The frame ties a small motor to a diaphragm pump. Datum: the point where the motor's axis (x) crosses the diaphragm's axis (z).

Motor: 24.4 mm diameter, mounting face at x = 4.5, 6 mm boss, two M2 threads at y = ±8.5. The crank starts at x = 2.0 and runs toward -x; with the rod's eye it sweeps a radius of 5.9 mm.

Diaphragm: silicone, outer bead 19.2 mm outside, 1.1 wide and 1.5 high, to be squeezed 20%. Its moving part needs 16.6 mm clear. It is clamped at z = 17.2 by plates 22 mm square and 7.3 thick in all, with 2.4 mm holes on a 17 mm square. The lower plate has a locating pocket, 1.6 mm wide and 1.2 deep, at (5.8, 9.4).

The housing has room for a 22 mm square from z = 13 up. Air loads the diaphragm with up to 4.3 N, at up to 1850 rpm. Quantity: 20,000 a year.

Motor face and diaphragm seat must keep their places under a load that swings to and fro 30 times a second, so I make them one L-shaped moulding in PA6 with 30% glass. Its stiffness also keeps the bead evenly squeezed between the screws.

The deck is 22 mm square and 4.2 mm thick. Its underside at z = 13 passes the motor's 12.2 mm radius by 0.8 mm. The seat is 1.2 mm deep for the 1.5 mm bead, which sets the 20% when the plates meet the deck.

Four 1.7 mm pilot holes take 2.2 mm thread-forming screws. Bosses under the deck lengthen them to 6.2 mm, so a 13 mm screw enters 5.7 mm: a 1.8 mm point and 3.9 mm of full thread. A 1.4 mm pin off the centre lines lets the plate fit one way round only.

The motor plate is 2 mm thick and leaves 0.5 mm to the crank. Its 6.1 mm hole centres the motor's boss. A mould slide forms the motor's face and its three holes. Plain round bosses on the motor's side would stand 1.7 mm from that face and trap the slide, so these two run on to the plate 4.6 mm wide and 2 mm high; they still clear the motor by 0.4 mm. Next to the plate the diaphragm's bore takes up to 0.7 mm off their inner edges, down to z = 11.5; the core of the bore forms these nicks, not the slide.

CAD program (OpenSCAD, mm):

```openscad
// Pump frame.

$fn = 96;

PILOT = 1.7;
BOSS_R = 2.4;
MOTOR_X = 4.5;
MOTOR_SCREWS = 17;
PLATE_T = 2;
PLATE_DRAFT = 0.6;
SQUARE = 22;
CORNER_R = 2.5;
BOLTS = 17;
DECK_Z = 13;
DIAPHRAGM_Z = 16;
DIAPHRAGM_R = 9.6;
BEAD_SEAT = 1.2;
CYLINDER_R = 8.3;
DECK_PIN = [5.8, 9.4];
PIN_R = 0.7;
PIN_H = 1;
DECK_TOP = DIAPHRAGM_Z + BEAD_SEAT;
eps = 0.01;

module at_corners(pitch) {
    for (x = [-1, 1], y = [-1, 1])
        translate([x * pitch / 2, y * pitch / 2, 0])
            children();
}

// The deck, narrowing downwards from its top by the angle of draft.
module pump_plate() {
    height = DECK_TOP - DECK_Z;
    hull()
        at_corners(SQUARE - 2 * CORNER_R)
            translate([0, 0, DECK_Z])
                cylinder(r1 = CORNER_R - height * tan(PLATE_DRAFT), r2 = CORNER_R, h = height);
}

module diaphragm_seat() {
    rotate_extrude()
        polygon([
            [0, DECK_Z - 1.5],
            [CYLINDER_R - 0.1, DECK_Z - 1.5],
            [CYLINDER_R, DIAPHRAGM_Z],
            [DIAPHRAGM_R + 0.35, DIAPHRAGM_Z],
            [DIAPHRAGM_R + 0.35, DECK_TOP + eps],
            [0, DECK_TOP + eps]
        ]);
}

// Upright plate with a drafted back, thicker towards the deck.
module motor_plate() {
    back = MOTOR_X - PLATE_T;
    low = -6;
    high = DECK_Z + 1;
    intersection() {
        translate([back - 1, 0, 0])
            rotate([90, 0, 90])
                linear_extrude(PLATE_T + 1)
                    difference() {
                        polygon([
                            [-10.7, -5], [10.7, -5],
                            [10.9, DECK_Z], [10.9, DECK_Z + eps],
                            [-10.9, DECK_Z + eps], [-10.9, DECK_Z]
                        ]);
                        circle(3.05);
                        for (y = [-1, 1])
                            translate([y * MOTOR_SCREWS / 2, 0])
                                circle(1.1);
                    }
        rotate([90, 0, 0])
            linear_extrude(SQUARE + 2, center = true)
                polygon([
                    [back - low * tan(PLATE_DRAFT), low],
                    [MOTOR_X + 1, low],
                    [MOTOR_X + 1, high],
                    [back - high * tan(PLATE_DRAFT), high]
                ]);
    }
}

difference() {
    union() {
        motor_plate();
        pump_plate();
        at_corners(BOLTS)
            translate([0, 0, DECK_Z - 2])
                cylinder(r = BOSS_R - 0.1, h = 2 + eps);
        // The two bosses on the motor's side run on to its plate, so that they don't trap the mould slide.
        for (y = [-1, 1])
            translate([MOTOR_X - eps, y * BOLTS / 2 - (BOSS_R - 0.1), DECK_Z - 2])
                cube([BOLTS / 2 - MOTOR_X + eps, 2 * (BOSS_R - 0.1), 2 + eps]);
        translate([DECK_PIN[0], DECK_PIN[1], DECK_TOP - eps])
            cylinder(r = PIN_R, h = PIN_H + eps);
    }
    diaphragm_seat();
    at_corners(BOLTS)
        translate([0, 0, DECK_Z - 2 - eps])
            cylinder(r = PILOT / 2, h = DECK_TOP - DECK_Z + 2 + 2 * eps);
}
```
